The carriage joins a ball nut to two guide shafts and carries the work table's fixtures. 2,000 a year.

Datum: screw axis, at the seat of the nut's flange.
- Nut: body 28 mm g6, reaching 32 mm away from the motor. Flange 32 mm square, 10 mm thick, toward the motor, with four M4 screws on a 25 mm square. Two 3 mm grease plugs at x = ±7.5, 3 mm motorward, rise to 17.5 mm above the axis and need access from above.
- Shafts: 12 mm, at x = ±28, level with the screw. Two drawn-cup bushes on each, 19 × 28 mm, 510 N static, supported over their full length.
- Fixtures: four M4 on 60 × 30 mm. A limit-switch flag goes on either side.
- Stops: plates 267 mm apart, 16 mm high above the axis; stroke 200 mm.
- Base: 20 mm below the axis. Width limit: 90 mm.

Load: 30 kg, with 1,000 N along the travel at the table face, straight above the screw.

Tipping sets the height. With the table 18 mm above the screw, the worst bush takes 1,000 × 18 / (2 × 28) + 294 / 4 + 294 × 4 / (2 × 28), about 415 N of its 510 N, as the table's middle lies 4 mm from the bushes' middle.

I mill an 80 × 50 × 34 mm block from 6061-T6 and finish its three bores in one clamping, so nut and shafts run parallel. Two bushes and a 1 mm shoulder need 57 mm, so a cheek that closes all round the bush continues each seat 8 mm behind the block. The seats are 18.98 mm, a press fit. At 58 mm overall, 209 mm of travel remains.

The flange sinks into an 11 mm deep pocket, open below. The web between pocket and bush is thin, 2.0 mm, but it lies beside the bush, while payload and tipping act up and down.

The table threads are blind, 6.5 mm deep in 7.7 mm deep holes, leaving 0.8 mm above the bushes. Two 3.4 mm holes reach the grease plugs, and each side has an M3 thread for the flag.

CAD program (build123d, mm):

```python
"""Carriage. z = 0 is the face toward the motor; the cheeks stand on it."""

import math
from build123d import *

WIDTH = 80  # base, plates and carriage
CORNER = 1  # radius at the corners of plates and carriage
EDGE = 0.4  # their broken edges
LEAD_IN = 0.5  # chamfer at bores and shaft ends
DRILL_POINT = 140
PITCH = {2.5: 0.45, 3: 0.5, 4: 0.7, 5: 0.8}
CLEARANCE = {3: 3.4, 4: 4.5, 5: 5.5}
SHAFT_PITCH = 56
SHAFT_POINTS = [(-SHAFT_PITCH / 2, 0), (SHAFT_PITCH / 2, 0)]
BUSH_D = 19
BUSH_L = 28
CARRIAGE_L = 50
TABLE_Y, BELLY_Y = 18, -16  # its top and underside, from the screw's axis; the top leaves room for blind threads over the bushes
TABLE_SCREW, TABLE_PITCH_X, TABLE_PITCH_Z = 4, 60, 30
TABLE_TAP_DEPTH, TABLE_DRILL_DEPTH = 6.5, 7.7  # blind, with a floor over the bushes
OIL_PITCH, OIL_Z = 15, 8  # holes over the nut's grease ports, from the motor side
FLAG_SCREW, FLAG_Y = 3, 10  # a hole in each side, for the flag of the host's limit switch
FLAG_TAP_DEPTH, FLAG_DRILL_DEPTH = 5, 6
SHAFT_HOLE_D = 14  # in the front face
BUSH_SEAT_D, BUSH_SHOULDER = BUSH_D - 0.02, 1  # the bushes' drawn cups are a press fit, up to a shoulder at the front
BUSH_SUNK = 1  # the rear bushes end inside their seats
BUSH_SEAT_L = 2 * BUSH_L + BUSH_SUNK
POCKET_W, POCKET_R, POCKET_DEPTH = 33, 4.5, 11  # takes the nut's flange, and is open below
POCKET_LEAD_IN = 0.3  # it runs on round the ends of the cheeks
CHEEK_L = BUSH_SHOULDER + BUSH_SEAT_L - CARRIAGE_L  # two cheeks continue the seats all round the rear bushes, and stop the carriage
CHEEK_D = SHAFT_PITCH - POCKET_W  # flush with the pocket's walls; their rims stand out behind the plain block
CHEEK_FLANK = 30  # from the upright
NUT_BORE_DEPTH, SCREW_HOLE_D = 44, 20
NUT_SCREW = 4
NUT_TAP_DEPTH, NUT_DRILL_DEPTH = 10.5, 13
CARRIAGE_H = TABLE_Y - BELLY_Y
TABLE_POINTS = [(i * TABLE_PITCH_X / 2, (CARRIAGE_L + k * TABLE_PITCH_Z) / 2) for i in (-1, 1) for k in (-1, 1)]
OIL_X = [-OIL_PITCH / 2, OIL_PITCH / 2]
NUT_D = 28
FLANGE_PITCH = 25
PORT_PLUG = 3
FLANGE_POINTS = [(i * FLANGE_PITCH / 2, k * FLANGE_PITCH / 2) for i, k in ((1, 1), (-1, 1), (-1, -1), (1, -1))]
HIGH = (Align.CENTER, Align.CENTER, Align.MAX)


def tap_drill(d):
    return d - PITCH[d]


def point_length(d):
    """Height of a drill's cone."""
    return d / 2 / math.tan(math.radians(DRILL_POINT / 2))


def turned(*profile):
    """A solid of revolution about z, from (diameter, z) corners."""
    with BuildPart() as solid:
        with BuildSketch(Plane.XZ):
            Polygon(*[(d / 2, z) for d, z in profile], align=None)
        revolve(axis=Axis.Z)
    return solid.part


def bore(d, depth, lead_in=LEAD_IN):
    """The room of a flat-bottomed bore with a chamfered mouth, from z = 0 downward."""
    return turned((0, 0), (d + 2 * lead_in, 0), (d, -lead_in), (d, -depth), (0, -depth))


def tapped_hole(d, depth, drilled, flat=False):
    """The room of a blind tapped hole, from z = 0 downward; it ends in the drill's point, or flat."""
    core = tap_drill(d)
    return turned((0, 0), (d, 0), (d, -depth), (core, -depth), (core, -drilled), (0, -drilled - (0 if flat else point_length(core))))


def underside(z=0):
    """A work plane on a face that looks toward -z."""
    return Plane(origin=(0, 0, z), x_dir=(1, 0, 0), z_dir=(0, 0, -1))


def entering(at, facing):
    """The place of a hole or screw head at a point on a face that looks the given way."""
    return Plane(origin=at, z_dir=facing).location


def pocket_outline():
    """The pocket for the nut's flange; it runs out through the underside."""
    with BuildSketch() as outline:
        with Locations((0, POCKET_W / 2)):
            RectangleRounded(POCKET_W, 2 * POCKET_W, POCKET_R, align=(Align.CENTER, Align.MAX))
    return outline.sketch


def cheek_outlines():
    """Each cheek is round above its shaft; below, its outer flank slants inward and runs out through the underside."""
    with BuildSketch() as outlines:
        with BuildLine():
            crown = CenterArc(SHAFT_POINTS[1], CHEEK_D / 2, -CHEEK_FLANK, 180 + CHEEK_FLANK)
            flank = PolarLine(crown @ 0, CHEEK_D, -90 - CHEEK_FLANK)
            wall = PolarLine(crown @ 1, CHEEK_D, -90)
            Line(flank @ 1, wall @ 1)
        make_face()
        mirror(about=Plane.YZ)
    return outlines.sketch


with BuildPart() as carriage:
    with BuildSketch(Plane.XZ.offset(-TABLE_Y)):
        with Locations((0, (CARRIAGE_L - CHEEK_L) / 2)):
            RectangleRounded(WIDTH, CARRIAGE_L + CHEEK_L, CORNER)
    extrude(amount=CARRIAGE_H)
    chamfer(carriage.edges().group_by(Axis.Y)[0] + carriage.edges().group_by(Axis.Y)[-1], EDGE)
    with BuildSketch():  # the motor side is cut back round the cheeks
        Rectangle(2 * WIDTH, WIDTH)
        add(cheek_outlines(), mode=Mode.SUBTRACT)
    extrude(amount=-CHEEK_L, mode=Mode.SUBTRACT)
    rear_edges = carriage.edges().filter_by_position(Axis.Z, -EDGE / 2, EDGE / 2)
    chamfer([edge for edge in rear_edges if edge.center().Y > TABLE_Y - EDGE or abs(edge.center().X) > WIDTH / 2 - EDGE], EDGE)
    extrude(Plane.XY.offset(-CHEEK_L) * pocket_outline(), amount=CHEEK_L + POCKET_DEPTH, mode=Mode.SUBTRACT)
    chamfer([edge for edge in carriage.edges().group_by(Axis.Z)[0] if edge.center().Y > BELLY_Y + 2 * EDGE], POCKET_LEAD_IN)
    with Locations(underside(-CHEEK_L)):  # seats of the bushes
        with Locations(*SHAFT_POINTS):
            add(bore(BUSH_SEAT_D, BUSH_SEAT_L, EDGE), mode=Mode.SUBTRACT)
    with Locations(underside(POCKET_DEPTH)):
        add(bore(NUT_D, NUT_BORE_DEPTH - POCKET_DEPTH, EDGE), mode=Mode.SUBTRACT)
        with Locations(*FLANGE_POINTS):
            add(tapped_hole(NUT_SCREW, NUT_TAP_DEPTH, NUT_DRILL_DEPTH), mode=Mode.SUBTRACT)
    with Locations(Plane.XY.offset(CARRIAGE_L)):  # the screw and the shafts pass here
        add(bore(SCREW_HOLE_D, CARRIAGE_L), mode=Mode.SUBTRACT)
        with Locations(*SHAFT_POINTS):
            add(bore(SHAFT_HOLE_D, CARRIAGE_L, EDGE), mode=Mode.SUBTRACT)
    with Locations(*[entering((x, TABLE_Y, z), (0, 1, 0)) for x, z in TABLE_POINTS]):
        add(tapped_hole(TABLE_SCREW, TABLE_TAP_DEPTH, TABLE_DRILL_DEPTH, flat=True), mode=Mode.SUBTRACT)
    with Locations(*[entering((x, TABLE_Y, OIL_Z), (0, 1, 0)) for x in OIL_X]):  # the nut's plugs stand in these
        Cylinder(CLEARANCE[PORT_PLUG] / 2, TABLE_Y, align=HIGH, mode=Mode.SUBTRACT)
    with Locations(*[entering((side * WIDTH / 2, FLAG_Y, CARRIAGE_L / 2), (side, 0, 0)) for side in (-1, 1)]):
        add(tapped_hole(FLAG_SCREW, FLAG_TAP_DEPTH, FLAG_DRILL_DEPTH), mode=Mode.SUBTRACT)

result = carriage.part
```
